The squeegee of a floor-cleaning robot swings on one 20 mm stainless pin and rocks on another, and a pair of these bushes guides each pin, one from either end of a metal housing with a 22 mm bore, 68.5 to 69 mm long. The housing's end face is 28 mm across at its narrowest, and the pin leaves 71.2 mm between the plate that it is welded into and its clip for the housing and both bushes; about 110 N rest on one end face, and a knock at the blade's tip puts up to 1,800 N sideways on one bush for a moment. The motion is slow, up to 30° each way, in dirty water and without grease, and the robots need 800 bushes a year.

Dirty water and no grease point to a plastic that runs dry, does not rust and barely swells. Acetal does all three, and it turns cleanly from rod, so 800 a year need no mould.

The outside is 22.09 mm, which presses into the 22 mm bore. Pressing closes the inside by about the same 0.09 mm. I therefore turn it to 20.18 mm, and about 0.09 mm of running play remains on the pin.

Each bush is 17 mm long. A knock of 1,800 N on 20 x 17 mm is 5.3 MPa, which acetal bears for a moment. Two short bushes at the ends also resist tilting better than one in the middle.

The flange is 28 mm across, like the housing's end, and 1 mm thick. Two flanges and the longer housing make 71 mm, which leaves 0.2 mm of end play. A small taper leads the bush into its bore.

The model, in OpenSCAD:

```openscad
// Swing bush.

$fn = 96;

bush_flange = 1;
bush_press = 0.09;  // the bore closes by this when the bush is pressed in
bush_play = 0.18;
swing_pin = 20;
boss_neck = 28;
boss_bore = 22;

bore = swing_pin + bush_play;
outer = boss_bore + bush_press;
flange = boss_neck;
length = 17;

// A profile of (diameter, z) revolved about z.
module turned(profile) {
    rotate_extrude()
        polygon([for (c = profile) [c[0] / 2, c[1]]]);
}

turned([
    [bore, 0],
    [flange, 0],
    [flange, bush_flange],
    [outer, bush_flange],
    [outer, length - 0.4],
    [outer - 0.6, length],
    [bore, length]
]);
```
